Before loading feeders, an operator lays paper tapes side by side on a small fixture at the front of the machine. The arm supports the tapes. Datum: the mounting plate's front face, with y outwards; x and z from the midpoint between its two screws.
- Mounting plate: two M5 x 16 screws at x ±12, z 0, which enter the arm by 11.5 mm.
- Three tapes, 8 mm wide and about 1 mm thick, at x -9, +3 and +15, guided from y 20 to 140.
- A side cheek lies against the arm at x -22.5, with M4 screws at y 35 and 100, z -3.
- Two M3 screws go into the outer end at x +0.5 and +16.5, z 0.
- Hand load: 50 N downwards at the outer end, 225 mm out.
- 150 a year, indoors.

Tapes need straight, smooth grooves and the ends need threads, so a solid bar suits better than folded sheet. The arm is milled from 6061 flat bar, 45 x 27 mm and 225 mm long.

The grooves are 8.4 mm wide and 3 mm deep: 0.4 mm of play for the tape, and walls high enough that it doesn't climb out. At 12 mm pitch, 3.6 mm of metal stays between them. They are closed at the inner end, at y 20, and run at full depth through the outer end, at y 225. A tape on its reel is always longer than the 120 mm that must be guided: if the grooves stopped at y 140, it would climb a 3 mm step there and the walls would no longer guide it. The groove floors pass 9 mm above the M3 threads.

The height follows from the hand load. Fifty newtons at 225 mm make 11 N m, which the two M5 screws resist over the 13.5 mm down to the lower edge, with about 420 N each. Engagement of 11.5 mm, more than twice the diameter, is ample in aluminium. The M4 threads for the cheek enter well below the groove floors.

The model, in CadQuery:

```python
"""Fixture arm, drawn where it stands on the machine: the brief's datum is at x -450.5, y -10, z 891.5, and the arm runs outwards along -y."""

import cadquery as cq


def mid(span):
    return (span[0] + span[1]) / 2


PITCH = {3: 0.5, 4: 0.7, 5: 0.8, 6: 1, 8: 1.25, 10: 1.5, 12: 1.75, 20: 2.5}
FIXTURE_T = 10
ARM_X = (-473, -428)
ARM_END = -235
ARM_Z = (878, 905)
ARM_GROOVE = 3
CHEEK_T = 5
# Screws: size, length, points, the workplane whose normal they follow, grip.
ARM_SCREWS = (5, 16, [(mid(ARM_X) + x, -5.5, mid(ARM_Z)) for x in (-12, 12)], "XZ", FIXTURE_T - 5.5)
ARM_END_SCREWS = (3, 6, [(x, ARM_END, mid(ARM_Z)) for x in (-450, -434)], "ZX", 0)
ARM_CHEEK_SCREWS = (4, 12, [(ARM_X[0] - CHEEK_T, y, mid(ARM_Z) - 3) for y in (-45, -110)], "YZ", CHEEK_T)


def tapped(body, *rows):
    """Threads for rows of screws: blind with two pitches to spare and two of core hole."""
    for size, length, points, way, grip in rows:
        pitch = PITCH[size]
        end = length + 2 * pitch
        for point in points:
            seat = cq.Workplane(way, origin=point)
            thread = seat.workplane(offset=grip).circle(size / 2).extrude(end - grip)
            core = seat.workplane(offset=end).circle((size - pitch) / 2).extrude(2 * pitch)
            body = body.cut(thread).cut(core)
    return body


arm = cq.Workplane("XY", origin=(mid(ARM_X), ARM_END, ARM_Z[0])).box(
    ARM_X[1] - ARM_X[0], -FIXTURE_T - ARM_END, ARM_Z[1] - ARM_Z[0], centered=(True, False, False)
)

# Each groove runs out through the arm's end; its outer corners lie beyond the metal.
groove = (
    cq.Workplane("XY", origin=(mid(ARM_X) + 3, ARM_END - 5, ARM_Z[1] - ARM_GROOVE))
    .box(2 * 4.2, -30 - (ARM_END - 5), ARM_GROOVE, centered=(True, False, False))
    .edges("|Z")
    .fillet(3.5)
)
for x in (-12, 0, 12):
    arm = arm.cut(groove.translate((x, 0, 0)))

result = tapped(arm, ARM_SCREWS, ARM_END_SCREWS, ARM_CHEEK_SCREWS)
```
